A copper contact blade, 56 long, 12 wide and 2.5 thick, is pressed sideways against fixed copper near both its ends. The part designed here supplies that force, at least 20 N near each end when new, and at least 12 N after the blade has moved 0.5 mm away through wear. Take the blade's outer face and its central 3 mm pin as datum. The wall that backs the part stands 2 mm from that face, in a window 12.1 wide through a 22 mm rotor. The pin passes through the part. Blade and part swing together about the pin's axis, and steel arc plates begin 25.8 mm from it. The place is warm and sees arcs. The yearly need is 160,000.

Only 2 mm is free behind the blade, too little for coil springs, so a bowed leaf serves both ends at once. It is stamped from 301 stainless spring steel, which needs no plating.

The leaf is 44 long, 10 wide and 0.7 thick. Its corners stay 22.6 from the axis, clear of the arc plates. A flat back 8 long bears on the wall, and the tips bear on the blade. Free, it stands 1.5 higher than fitted.

Taking each half as a cantilever 22 long, the rate is 3 x 190,000 x 0.286 / 22³ = 15 N/mm. That gives 23 N new and 15 N after 0.5 of wear. The weakest section is beside the 3.3 pin hole: 23 x 22 / (6.7 x 0.7² / 6) = about 920 MPa at most, so the strip must be hard rolled.

CAD program (FreeCAD, mm):

```python
"""Contact leaf. Bowed leaf: its back bears in the rotor, its tips on x = 0 press the blade. Free, it stands higher by its preload."""

import math

import FreeCAD as App
import Part
from FreeCAD import Vector

BLADE_HOLE = 3.3
LEAF_L, LEAF_W, LEAF_T, LEAF_H = 44, 10, 0.7, 2
LEAF_FLAT = 8
LEAF_BEND_R = 3


def bent_section(points, thickness, radius):
    """The section of a bent sheet, from its middle line and inner bend radius."""
    points = [Vector(x, y, 0) for x, y in points]
    directions = [(b - a).normalize() for a, b in zip(points, points[1:])]
    normals = [Vector(-d.y, d.x, 0) for d in directions]
    middle_r = radius + thickness / 2
    sides, starts, ends = [], [], []
    for offset in (-thickness / 2, thickness / 2):
        side = []
        start = points[0] + normals[0] * offset
        starts.append(start)
        for i, corner in enumerate(points[1:-1]):
            u, v = directions[i], directions[i + 1]
            half_angle = u.getAngle(v) / 2
            turn = 1 if u.cross(v).z > 0 else -1
            setback = middle_r * math.tan(half_angle)
            normal = (normals[i] + normals[i + 1]).normalize()
            rise = turn * middle_r * (1 / math.cos(half_angle) - 1)
            bend_start = corner - u * setback + normals[i] * offset
            bend_middle = corner + normal * (rise + offset)
            bend_end = corner + v * setback + normals[i + 1] * offset
            side.append(Part.LineSegment(start, bend_start).toShape())
            side.append(Part.Arc(bend_start, bend_middle, bend_end).toShape())
            start = bend_end
        end = points[-1] + normals[-1] * offset
        side.append(Part.LineSegment(start, end).toShape())
        ends.append(end)
        sides.append(side)
    start_edge = Part.LineSegment(starts[1], starts[0]).toShape()
    end_edge = Part.LineSegment(ends[0], ends[1]).toShape()
    return Part.Face(Part.Wire(sides[0] + [end_edge] + sides[1][::-1] + [start_edge]))


tip, back = LEAF_T / 2, LEAF_H - LEAF_T / 2
bow = [(tip, -LEAF_L / 2), (back, -LEAF_FLAT / 2), (back, LEAF_FLAT / 2), (tip, LEAF_L / 2)]
section = bent_section(bow, LEAF_T, LEAF_BEND_R)
leaf = section.translated(Vector(0, 0, -LEAF_W / 2)).extrude(Vector(0, 0, LEAF_W))
hole = Part.makeCylinder(BLADE_HOLE / 2, LEAF_H + 2, Vector(-1, 0, 0), Vector(1, 0, 0))

result = leaf.cut(hole)
Part.show(result)
```
